Design the turning piece between a robot's turret bearing and the fork that carries its neck. Heights start at the bearing's lower face; x runs along the fork's axis.

- Bearing 50 x 80 x 13; its inner ring is clamped between this part and a ring below, whose spigot fills the bore up to 3.
- Six M4 x 30 screws on a 36 circle, from 30°, pull both onto the actuator's face at -7. A 4 mm dowel stands up to 8 at (18, 0).
- Cables rise through a 16 mm bore.
- Fixed parts: a plate with a 68 bore up to 19; rubber stops at radius 39 up to 24. A 6 mm pin at (0, -39) must meet them.
- Two fork arms, inner faces 78 apart, each with a groove 14.06 wide and 2 deep centred at 35. Each has M4 screws at y = -14, 0, 14, and a 3 mm dowel at y = 7 (+x arm) or -7 (-x arm).
- 45 N m tilting, 25 N m turning, at peak.
- 100 a year.

The bearing fit, its shoulder and the flange must share one axis, so the hub is turned from 6061-T6 and only the arms' flats are milled.

A 50 mm nose enters the bearing and ends at 3.15 mm, 0.15 mm short of the clamp ring's spigot. The screws therefore squeeze the inner ring and not metal on metal. They pass a floor at 17 mm: 24 mm down to the actuator leaves 6 mm of thread.

Above the bearing the hub is 60 mm across, 4 mm clear of the fixed plate. A recess of 46 mm gives access to the screw heads and room for the cables. The weakest section is the nose, with a modulus of about 11,400 mm3 after its holes, so 45 N m gives roughly 4 MPa.

The flange is 94 mm across, from 28 to 42 mm, which clears the rubber stops by 4 mm. Its flats lie 82 mm apart and its 14 mm thickness fills the arms' grooves. The grooves carry the load, and screws and dowels hold and locate the arms.

The part in CadQuery (millimetres):

```python
"""Turret hub."""

import cadquery as cq

DRIVE_SCREWS, DRIVE_BORE = (4, 36), 16
DOWEL = (4, 10)
FORK_DOWEL = (3, 8)
DOWEL_PLAY = 0.02
LEAD_IN = 0.5
SLEW, SLEW_PINCH = (50, 80, 13), 0.15  # crossed roller bearing RB 5013; both rings stand proud of their seats, and are clamped
CLAMP_SPIGOT = 3
HUB_SHOULDER_D, HUB_FLANGE_D, HUB_FLANGE_Z, HUB_RECESS, HUB_FLOOR = 60, 94, 28, 46, 17
STOP_R = 39
STOP_PIN_D = 6
FORK_HALF, FORK_TONGUE, FORK_SCREWS, FORK_DOWEL_Y = 39, (42, 14), (4, (-14, 0, 14)), 7
GROOVE = 2
CLEAR = {3: 3.4, 4: 4.5, 5: 5.5, 6: 6.6, 8: 9}
TAP_DRILL = {3: 2.5, 4: 3.3, 5: 4.2, 6: 5, 8: 6.8}
PITCH = {3: 0.5, 4: 0.7, 5: 0.8, 6: 1, 8: 1.25, 16: 1}
DRILL_TIP, TAP_RUN_OUT = 0.28, 3  # of the hole's size; in pitches


def turned(profile):
    """A profile of (radius, z), revolved."""
    return cq.Workplane("XZ").polyline(profile).close().revolve(360, (0, 0, 0), (0, 1, 0))


def tongue_holes(x, z):
    """Tapped holes in both ends of a yoke, for its arms."""
    d, places = FORK_SCREWS
    depth = 2.5 * d
    end = cq.Workplane("YZ", origin=(x, 0, z)).pushPoints([(y, 0) for y in places])
    thread = end.circle(d / 2).extrude(-depth)
    tap_drill = end.circle(TAP_DRILL[d] / 2).extrude(-depth - TAP_RUN_OUT * PITCH[d])
    holes = thread.union(tap_drill)
    return holes.union(holes.rotate((0, 0, 0), (0, 0, 1), 180))


def tongue_dowels(x, z):
    d, depth = FORK_DOWEL[0], FORK_DOWEL[1] / 2 + 0.5
    r = d / 2
    hole = (
        turned([(0, 0), (r, 0), (r, -depth), (r - 0.1, -depth), (r - 0.1, -depth - 1), (0, -depth - 1 - DRILL_TIP * d)])
        .rotate((0, 0, 0), (0, 1, 0), 90)
        .translate((x, FORK_DOWEL_Y, z))
    )
    return hole.union(hole.rotate((0, 0, 0), (0, 0, 1), 180))


HUB_H, HUB_NOSE = HUB_FLANGE_Z + FORK_TONGUE[1], CLAMP_SPIGOT + SLEW_PINCH
HUB_PROFILE = [
    (DRIVE_BORE / 2, HUB_NOSE), (SLEW[0] / 2 - LEAD_IN, HUB_NOSE), (SLEW[0] / 2, HUB_NOSE + LEAD_IN), (SLEW[0] / 2, SLEW[2]), (HUB_SHOULDER_D / 2, SLEW[2]),
    (HUB_SHOULDER_D / 2, HUB_FLANGE_Z), (HUB_FLANGE_D / 2, HUB_FLANGE_Z), (HUB_FLANGE_D / 2, HUB_H), (HUB_RECESS / 2 + 1, HUB_H), (HUB_RECESS / 2, HUB_H - 1),
    (HUB_RECESS / 2, HUB_FLOOR), (DRIVE_BORE / 2, HUB_FLOOR)]
HUB_END, TONGUE_Z = FORK_HALF + GROOVE, HUB_H - FORK_TONGUE[1] / 2

flats = (
    cq.Workplane("XY", origin=(0, 0, HUB_FLANGE_Z))
    .pushPoints([(HUB_END + 10, 0), (-HUB_END - 10, 0)])
    .rect(20, HUB_FLANGE_D)
    .extrude(FORK_TONGUE[1])
)
stop_pin = cq.Workplane("XY", origin=(0, -STOP_R, HUB_FLANGE_Z)).circle(STOP_PIN_D / 2).extrude(FORK_TONGUE[1])
nose = cq.Workplane("XY", origin=(0, 0, HUB_NOSE))
flange_screws = (
    nose.polarArray(DRIVE_SCREWS[1] / 2, 30, 360, 6)
    .circle(CLEAR[DRIVE_SCREWS[0]] / 2)
    .extrude(HUB_FLOOR - HUB_NOSE)
)
flange_pin = (
    nose.center(DRIVE_SCREWS[1] / 2, 0)
    .circle((DOWEL[0] + DOWEL_PLAY) / 2)
    .extrude(HUB_FLOOR - HUB_NOSE)
)

hub = (
    turned(HUB_PROFILE)
    .cut(flats)
    .cut(stop_pin)
    .cut(flange_screws)
    .cut(flange_pin)
    .cut(tongue_holes(HUB_END, TONGUE_Z))
    .cut(tongue_dowels(HUB_END, TONGUE_Z))
)

result = hub
```
